Design the cage that spaces ten rollers, 1.5 x 8.8 mm, around a 10 mm shaft in a one-way clutch and keeps them in when the shaft is out. Measured from the axis, each roller's centre moves between radius 5.71 mm, 3.0° to the gripping side of its working place, and 5.79 mm, 3.4° to the other side; the cage stops it at both. The ring around it has a 12.8 mm bore, 11.0 mm long between lips, with a ramp cut into it for each roller and ten keyways to 13.3 mm diameter. The keyways are about 0.57 mm wide at the bore and 0.40 mm at the floor, 19.5° behind the working places. Behind each roller a leaf spring, pressing with 0.1 N, needs a flat face 1.09 mm from the roller at the gripping stop, and its 1.2 mm tab wraps over the cage. It runs greased at 0 to 60 °C. Moulds can have four side slides; 500,000 cages are needed yearly.

The cage carries only the springs and the light push of rollers at their stops, so it can be plastic: PA6-GF30, injection moulded in one piece.

Four slides must form ten pockets. The outer pocket in a group of three lies 36° off its slide's path, so the pocket walls flare by 37°. Ribs on the core form the inner part, including the spring's seat and a dovetail on each bar for the tab to grip.

At the bore each pocket narrows to 1.29 mm at mid-length and 1.39 mm at the roller's ends, less than the 1.5 mm roller. The two lips of this slot are also the stops. The bars' crests are keys, 13.1 mm across with 0.05 mm of play at each flank, so they time the cage and centre it. A 1.3 mm notch in each key takes the tab.

The cage is 10.7 mm long, which leaves 0.3 mm of float. Its bore starts at 10.2 mm and widens to a chamfer at both ends, to lead the shaft in.

The part in FreeCAD (millimetres):

```python
"""Cage. Two rings and ten bars, whose crests are the keys. Its origin is at mid-length."""

import FreeCAD as App
import Part
from FreeCAD import Vector
from math import cos, degrees, radians, sin, tan

SHAFT_D = 10  # under the rollers at work: hardened shaft 10 h5
CUP_D = 14  # press fit in a steel housing 14 N6
COUNT = 10
PITCH = 360 / COUNT
ROLLER_D = 1.5
ROLLER_L = 8.8
WEDGE = 7  # between ramp and shaft: tan 3.5 = 0.06 is under the friction of 0.08, so it locks
RUN_IN = 0.3  # into the wedge: 0.13 for full torque, 0.03 for a thin shaft, 0.08 for the ramps' scatter, 0.05 for the moulding
RUN_OUT = 0.35  # out of it: 0.08 for the press fit, 0.16 for a shaft 0.02 off centre, ramps and moulding as before; the keys' play adds 0.05 to the room
THIN_LIP = 0.35
LAND_R = 6.4
LEAD = 30  # the keys slope down to the rings at this angle, at both ends
CAGE_L = 10.7
CAGE_BORE, CAGE_EDGE, DRAFT = 10.2, 0.3, 0.5  # the bore widens from mid-length to a chamfer at each end
CAGE_PLAY = 0.1  # a side, over rings and keys: room for moulding, damp and heat
POCKET_L = ROLLER_L + 0.2
FRONT_LIP, BACK_LIP = 50, 60  # they stop the roller at each end of its travel, and leave a slot of 1.3 to 1.4 all along
SEAT_TILT, SEAT_Y, SHELF_R = 8, -0.75, 5.39  # the spring's seat, and the shelf that hides it
NOTCH_PLAY = 0.05  # the spring's tab lies in a notch in its bar's key
MOUTH_X, MOUTH_Y, MOUTH_W, FLARE = 5.7, -0.2, 2.83, 37  # each pocket flares, so that four slides can form all ten
MOUTH_DIP = 0.27  # inside this arc a rib of the core forms the pocket, and passes under the front ring
TAB_R = 0.2
LEAF_X = 5.4
LEAF_W = 0.57
TAB_W, TAB_TOP, TAB_ANGLE = 1.2, 0.6, 100


def polar(length, angle):
    return Vector(length * cos(radians(angle)), length * sin(radians(angle)), 0)


PITCH_R = (SHAFT_D + ROLLER_D) / 2
RAMP_CENTRE = Vector(PITCH_R, 0, 0) - polar(PITCH_R, WEDGE)
REST, RELEASED = (RAMP_CENTRE + polar(PITCH_R, WEDGE + degrees(run / PITCH_R)) for run in (RUN_IN, -RUN_OUT))
BAND_R = CUP_D / 2 - THIN_LIP
RING_R, KEY_R = LAND_R - CAGE_PLAY, BAND_R - CAGE_PLAY


def polygon_face(points):
    return Part.Face(Part.makePolygon(points + points[:1]))


def mouth(bottom):
    """The outer part of a pocket. Between two of these a bar narrows to its key."""
    back, front = (Vector(MOUTH_X, MOUTH_Y + side * MOUTH_W / 2, 0) for side in (-1, 1))
    sides = Part.makePolygon([front, front + polar(2, FLARE), back + polar(2, -FLARE), back])
    arc = Part.Arc(back, Vector(MOUTH_X - MOUTH_DIP, MOUTH_Y, 0), front).toShape()
    face = Part.Face(Part.Wire(sides.Edges + [arc]))
    return face.translated(Vector(0, 0, bottom)).extrude(Vector(0, 0, POCKET_L / 2 - bottom))


def saddle(turn):
    """Where the spring's tab lies on its bar: the seat's outer end, the middle of the top, the start of the far side."""
    seat = polar(LEAF_X + LEAF_W, turn) + polar(SEAT_Y, turn + 90)
    over = seat - polar(TAB_R, turn + 90) + polar(TAB_R, turn + 90 - TAB_ANGLE)
    top = over + polar(TAB_TOP / 2, turn - TAB_ANGLE)
    down = over + polar(TAB_TOP, turn - TAB_ANGLE)
    far = down - polar(TAB_R, turn + 90 - TAB_ANGLE) + polar(TAB_R, turn + 90 - 2 * TAB_ANGLE)
    return seat, top, far


def cage_bore():
    """The bore's profile, from mid-length to an end."""
    mouth = CAGE_BORE / 2 + CAGE_L / 2 * tan(radians(DRAFT))
    return [(CAGE_BORE / 2, 0), (mouth, CAGE_L / 2 - CAGE_EDGE), (mouth + CAGE_EDGE, CAGE_L / 2)]


def drafted_block(start, angle):
    """A block to the left of a drafted wall, which runs from start at this angle."""
    slope = tan(radians(DRAFT))  # the walls have their nominal place at mid-length
    bottom, top = -CAGE_L / 2, POCKET_L / 2
    section = [
        start + polar(across, angle + 90) + Vector(0, 0, z)
        for across, z in ((bottom * slope, bottom), (4, bottom), (4, top), (top * slope, top))
    ]
    return polygon_face(section).extrude(polar(2, angle))


def core_rib():
    """The inner part of a pocket, from the cage's front face to the rear ring. Its walls make a dovetail of each bar."""
    seat, far = saddle(-SEAT_TILT)[0], saddle(PITCH - SEAT_TILT)[2]
    front, back = REST + polar(ROLLER_D / 2, FRONT_LIP + 90), RELEASED + polar(ROLLER_D / 2, -BACK_LIP - 90)
    start, length = Vector(0, 0, -CAGE_L / 2), (CAGE_L + POCKET_L) / 2
    slope = tan(radians(DRAFT))
    shelf = Part.makeCone(SHELF_R - CAGE_L / 2 * slope, SHELF_R + POCKET_L / 2 * slope, length, start)
    walls = (
        drafted_block(seat - polar(2, -SEAT_TILT), -SEAT_TILT)
        .common(drafted_block(far, PITCH - SEAT_TILT - 2 * TAB_ANGLE))
        .cut(shelf)
    )
    # the slot: its narrow lips are the roller's seats, and have no draft
    slot = polygon_face([
        back - polar(0.4, -BACK_LIP), back + polar(0.5, -BACK_LIP), REST,
        front + polar(0.35, FRONT_LIP), front - polar(0.4, FRONT_LIP),
    ]).translated(start).extrude(Vector(0, 0, length))
    return walls.fuse(slot).cut(mouth(-CAGE_L / 2)).removeSplitter()


rib, outside, top = core_rib(), mouth(-POCKET_L / 2), saddle(-SEAT_TILT)[1]
key_lead = (KEY_R - RING_R) / tan(radians(LEAD))
half = [
    (KEY_R, POCKET_L / 2 - key_lead), (RING_R, POCKET_L / 2), (RING_R, CAGE_L / 2 - CAGE_EDGE),
    (RING_R - CAGE_EDGE, CAGE_L / 2), *cage_bore()[::-1],
]
profile = half + [(r, -z) for r, z in half[-2::-1]]
cage = polygon_face([Vector(r, 0, z) for r, z in profile]).revolve(Vector(0, 0, 0), Vector(0, 0, 1), 360)

# the notches
notch_w = TAB_W + 2 * NOTCH_PLAY
notch = Part.makeBox(1, 2, notch_w, Vector(0, -1, -notch_w / 2))
notch.Placement = App.Placement(top, App.Rotation(Vector(0, 0, 1), 90 - TAB_ANGLE - SEAT_TILT))

for tool in (rib, outside, notch):
    for i in range(COUNT):
        cage = cage.cut(tool.rotated(Vector(0, 0, 0), Vector(0, 0, 1), i * PITCH))

result = cage.removeSplitter()
Part.show(result)
```
